Guests should see from the aisle which tray of the robot is theirs, so each tray glows along its left and right sides. This part is the strip that the light comes through. Eight a robot, 12,000 a year.

Heights are from the tray's rim, lengths from the middle of its side. The opening in the tray's 3 mm wall is 220 mm long at the tray's underside, 14 below the rim, where it is open, and 204 mm long at its top, 2 above. Its upper corners have a 3 mm radius. The wall bulges at a radius of 1,900 mm and leans in 1.8 degrees.

Behind it a straight LED strip, 170 mm long and centred 6 below the rim, has its light face 8.7 mm inside the wall's outer face at the middle. A metal plate under the tray ends 3.5 mm inside that face.

Outside it must lie flush. It gets wiped, and bumped by plates.

The strip fills the opening and follows the wall's bulge and lean, so it lies flush and leaves no ledge for dirt. It is 0.1 mm smaller than the opening along its edges, for the adhesive that holds it.

Its thickness is bounded from behind: the metal plate ends 3.5 mm inside the outer face. At 2.5 mm the lens keeps about 1 mm clear of it, and has nearly the whole depth of the 3 mm wall for bonding.

I take translucent PC, which spreads the light and stands knocks from plates. The LEDs are straight and the lens is curved, so the gap between them is about 6 mm in the middle and 4 mm at the strip's ends. Whether single LEDs still show there has to be seen on samples.

At 12,000 a year a mould is plainly right. The gate goes on the lower edge, under the tray, where its mark is out of sight.

The model, in CadQuery:

```python
"""Tray lens."""

from math import hypot
import cadquery as cq

WALL = 3
TAPE = 0.1  # bond line of adhesive and tape
TRAY_HALF, TRAY_SIDE = 226, 1900  # half length in x, radius of the side arc
TRAY_THICK = 14
FLANGE_HIGH = 31
TRAY_LENS_HALF, TRAY_LENS_SLANT, TRAY_LENS_TOP = 110, 8, 2


def tray_wall(thick):
    """The outer skin of the tray's leaning side wall, an arc in plan."""
    low, high, lean = -TRAY_THICK - 2, FLANGE_HIGH + 5, 1.6
    across = thick * hypot(1, lean / (high - low))  # thickness measured along x
    centre = TRAY_HALF - TRAY_SIDE
    return (
        cq.Workplane("XZ")
        .polyline([
            (TRAY_HALF - across, low),
            (TRAY_HALF, low),
            (TRAY_HALF - lean, high),
            (TRAY_HALF - lean - across, high),
        ])
        .close()
        .revolve(20, (centre, 0), (centre, 1))
        .rotate((centre, 0, 0), (centre, 0, 1), -10)
    )


def tray_lens(grow=0):
    """The lens figure in (y, z), drawn along x through the wall."""
    x, top = TRAY_LENS_HALF + grow, TRAY_LENS_TOP + grow
    return (
        cq.Workplane("YZ")
        .workplane(offset=200)
        .polyline([
            (-x, -TRAY_THICK),
            (x, -TRAY_THICK),
            (x - TRAY_LENS_SLANT, top),
            (TRAY_LENS_SLANT - x, top),
        ])
        .close()
        .extrude(50)
        .faces(">Z")
        .edges("|X")
        .fillet(3)
    )


result = tray_lens(-TAPE).intersect(tray_wall(WALL - 0.5))
```
